- Job: carries a drawer slide on each face, between the two columns of a dresser.
- Datum: the rear face of the front upright. The rear upright's front face is 336 behind it. Both uprights are 24 thick and can be housed 15 deep, to suit the bearer's height.
- Slides: 45.7 high, lying flat against the front upright and the bearer, starting 19 ahead of the datum. Their mounting holes are in pairs, 16 and 32, 240 and 256, 304 and 320 behind the datum. One hole of each pair is enough.
- Slide screws: 4 mm, reaching 14.8 into the wood.
- Worst load, both drawers fully open: 221 N on one slide (half of an overfilled 45 kg drawer) and 64 N on the other, acting 211 ahead of the datum.
- Indoors, out of sight; 2,400 a year.

Two slides screw into one piece from opposite sides, and that settles the details. The bearer must be 24 thick to lie flush with the uprights, but two opposed screws need 2 × 14.8 = 29.6 mm. So the left face takes the first hole of each pair and the right face the second. The screws then pass each other 16 mm apart.

Oak holds the threads in 2.8 mm pilots, 15.5 deep. The piece is planed, sawn and drilled, with no other shaping. It is 365 long, so each end enters its housing by 14.5 and leaves 0.5 for glue. At 45 high it backs nearly the whole slide.

Strength has plenty in hand. The front housing takes 285 × 554 / 350 = 451 N, and the right face's first screw is 39 mm behind its middle. That is at most 18 N m, or 2.2 MPa in a 24 × 45 section.

The model, in CadQuery:

```python
"""Centre bearer, with its middle at the origin. y runs rearward; the brief's datum is at y = -168."""

import cadquery as cq

DEPTH = 444
POST, SETBACK = 54, 9
UPRIGHT = 24
BEARER_H = 45
END_GAP = 0.5
HOUSING = 15
PILOT = 2.8
FRONT_T = 24
SLIDE_BACK = 2
CASE_HOLES, SECOND_HOLE = (35, 259, 323), 16
CASE_SCREW_L = 16
END_SPAN = DEPTH - 2 * POST
BEARER_L = END_SPAN + 2 * (HOUSING - END_GAP)
SLIDE_Y = SETBACK + FRONT_T + SLIDE_BACK


def bearer_pilots(x, way, shift=0):
    return (
        cq.Workplane("YZ", origin=(x, 0, 0))
        .pushPoints([(SLIDE_Y - DEPTH / 2 + y + shift, 0) for y in CASE_HOLES])
        .circle(PILOT / 2)
        .extrude(way * (CASE_SCREW_L - END_GAP))
    )


result = (
    cq.Workplane("XY")
    .box(UPRIGHT, BEARER_L, BEARER_H)
    .cut(bearer_pilots(-UPRIGHT / 2, 1))
    .cut(bearer_pilots(UPRIGHT / 2, -1, SECOND_HOLE))
)
```
